Foot of a lead-screw drive: it holds two guide rods and steadies the screw's tip. Datum: underside z = 0; x back from the head's front face; y from the middle.

- Fixed to a side wall at y = 15.3 by 2 mm pins standing out 2.8 mm at x = 8 and 27, and M3 screws at x = 15.5, 22 and 34, all at z = 3.5.
- Front wall's inner face at x = 4, with driver holes at y = ±8, z = 3.5.
- 5 mm rods at x = 10.5, y = ±8, starting at z = 0. The rod at -8 guides; the other only stops rotation and must find its own place.
- Tip bearing, 7 x 3 mm, at x = 27, y = 0, from z = 4 to 7; free to slide as the screw warms.
- The carriage stops on the top, z = 8, with 40 N.
- Sensor board behind at x = 41.5: M2.5 at y = -4, z = 3.5.
- Cover inside y = -19, with an M3 screw at x = 22, z = 3.5.
- 300 a year.

One 8 mm plate of 6061 carries all of it, 37 x 34 mm in plan, milled and reamed.

The guiding rod gets a reamed 5 mm hole. The other gets a slot 5.02 mm wide and 0.6 mm longer across the head, so it stops the carriage turning without forcing the rods' spacing. The pins are treated alike: a reamed hole at x = 8 and a slot at x = 27.

The bearing's seat is 7.01 mm across and 4.3 deep. That puts its floor 0.3 mm below the bearing, so the screw can lengthen without pushing on it. The bearing lies 1 mm under the top face, clear of the carriage.

M3 threads from the front edge take a set screw for each rod, in line with the driver holes. The free edge ends at y = -18.75 and leaves 0.25 mm for paint on the cover.

CAD program (CadQuery, mm):

```python
"""Lower plate."""

import math
import cadquery as cq

PITCH = {2: 0.4, 2.5: 0.45, 3: 0.5, 5: 0.8, 6: 1, 8: 1.25}
POINT = 118
LEAD_IN = 0.3
PX = (1, 0, 0)
NX = (-1, 0, 0)
PY = (0, 1, 0)
NY = (0, -1, 0)
NZ = (0, 0, -1)


class Holes:
    """A pattern of like holes: their mouths, the way in, size and depth."""

    def __init__(self, at, way, d, depth, kind="drill", through=True, mouth=0):
        self.at = at
        self.way = way
        self.d = d
        self.depth = depth
        self.kind = kind  # drill, tap, ream or flat
        self.through = through
        self.mouth = mouth  # diameter of a 90 degree countersink or lead-in

    @property
    def core(self):
        """Diameter of the drill."""
        return {"tap": self.d - PITCH.get(self.d, 0), "ream": round((self.d - 0.2) * 20) / 20}.get(self.kind, self.d)

    @property
    def drilled(self):
        """Depth of the drill's full diameter."""
        return self.depth + (0 if self.through else {"tap": 2.5 * PITCH.get(self.d, 0), "ream": 0.8}.get(self.kind, 0))


HEAD_W = 40
SHEET = 1
COAT_PLAY = 0.25  # at the plates' edges, where the cover's sides spring and are screwed down: room for the coats alone
COVER_SCREW_X = 22
WALL = 4
SIDE_OUT = HEAD_W / 2 - SHEET
SIDE_IN = SIDE_OUT - WALL
OPEN_Y = COAT_PLAY - SIDE_OUT
PLATE_T, PLATE_FRONT, PLATE_BACK, PLATE_NIB = 8, WALL + 0.4, 41.5, 1.5
SEAT_Y = SIDE_IN + 0.3
DOWEL_X = (8, 27)
DOWEL_D = 2
DOWEL_IN = 2.8
DOWEL_FLOAT = 0.5
SIDE_HOLE_Z = 3.5
END_SCREW_X = (15.5, 34)
SCREW_X = 27
BEARING_D, BEARING_W, BEARING_SUNK, BEARING_FLOAT = 7, 3, 1, 0.3  # 683: tight on the journal, free to slide in its seat
GUIDE_X = 10.5
GUIDE_Y = 8
GUIDE_D = 5
GUIDE_FLOAT = 0.3  # the first rod guides; the second only stops the carriage turning, and finds its own place in slots
LIMIT_Y = -4
GUIDES = [(GUIDE_X, s * GUIDE_Y) for s in (-1, 1)]
GUIDE_HOLE = Holes([(*GUIDES[0], PLATE_T)], NZ, GUIDE_D, PLATE_T, "ream", mouth=GUIDE_D + 2 * LEAD_IN)
DOWEL_HOLES = Holes([(x, SEAT_Y, SIDE_HOLE_Z) for x in DOWEL_X], NY, DOWEL_D, DOWEL_IN + 0.2, "ream", False, DOWEL_D + 0.7)
LIMIT_TAP = Holes([(PLATE_BACK, LIMIT_Y, SIDE_HOLE_Z)], NX, 2.5, 7.2, "tap", False)
BEARING_SEAT = Holes([(SCREW_X, 0, PLATE_T)], NZ, BEARING_D + 0.01, BEARING_SUNK + BEARING_W + BEARING_FLOAT, "flat", False, BEARING_D + 2 * LEAD_IN)
LOWER_SEAT_TAPS = Holes([(x, SEAT_Y, SIDE_HOLE_Z) for x in (*END_SCREW_X, COVER_SCREW_X)], NY, 3, 7, "tap", False)
LOWER_SIDE_HOLES = [Holes([(COVER_SCREW_X, OPEN_Y, SIDE_HOLE_Z)], PY, 3, 7.8, "tap", False),
                    Holes([(PLATE_FRONT, y, SIDE_HOLE_Z) for _, y in GUIDES], PX, 3, GUIDE_X - PLATE_FRONT - 2, "tap"), LIMIT_TAP]
SCREW_WAY = Holes([(SCREW_X, 0, PLATE_T)], NZ, 6, PLATE_T)


def bore(body, *patterns):
    """Cuts patterns of holes into the body."""
    for h in patterns:
        way = cq.Vector(*h.way)
        for p in h.at:
            start = cq.Vector(*p)
            body = body.cut(cq.Solid.makeCylinder(h.d / 2, h.depth, start, way))
            if h.mouth:
                body = body.cut(cq.Solid.makeCone(h.mouth / 2, h.d / 2 - 0.1, (h.mouth - h.d) / 2 + 0.1, start, way))
            if not h.through and h.kind != "flat":
                tip = h.core / 2 / math.tan(math.radians(POINT / 2))
                body = body.cut(cq.Solid.makeCylinder(h.core / 2, h.drilled, start, way))
                body = body.cut(cq.Solid.makeCone(h.core / 2, 0, tip, start + way * h.drilled, way))
    return body


def plate_plan(open_y, side_y=SEAT_Y):
    """A cross plate: it stands on the chassis' side wall, clear of the front wall and the corner."""
    return cq.Workplane("XY").polyline([
        (PLATE_FRONT, open_y), (PLATE_BACK - PLATE_NIB, open_y), (PLATE_BACK, open_y + PLATE_NIB),
        (PLATE_BACK, side_y), (PLATE_FRONT + PLATE_NIB, side_y), (PLATE_FRONT, side_y - PLATE_NIB),
    ]).close()


guide_slot = (
    cq.Workplane("XY")
    .pushPoints([GUIDES[1]])
    .slot2D(2 * GUIDE_FLOAT + GUIDE_D + 0.02, GUIDE_D + 0.02, 90)
    .extrude(PLATE_T)
)

dowel_slot = (
    cq.Workplane(cq.Plane(DOWEL_HOLES.at[1], PX, NY))
    .slot2D(2 * DOWEL_FLOAT + DOWEL_D + 0.02, DOWEL_D + 0.02)
    .extrude(DOWEL_HOLES.depth)
)

plate = plate_plan(OPEN_Y).extrude(PLATE_T).cut(guide_slot).cut(dowel_slot)
plate = bore(plate, GUIDE_HOLE, BEARING_SEAT, SCREW_WAY, DOWEL_HOLES, LOWER_SEAT_TAPS, *LOWER_SIDE_HOLES)

result = plate
```
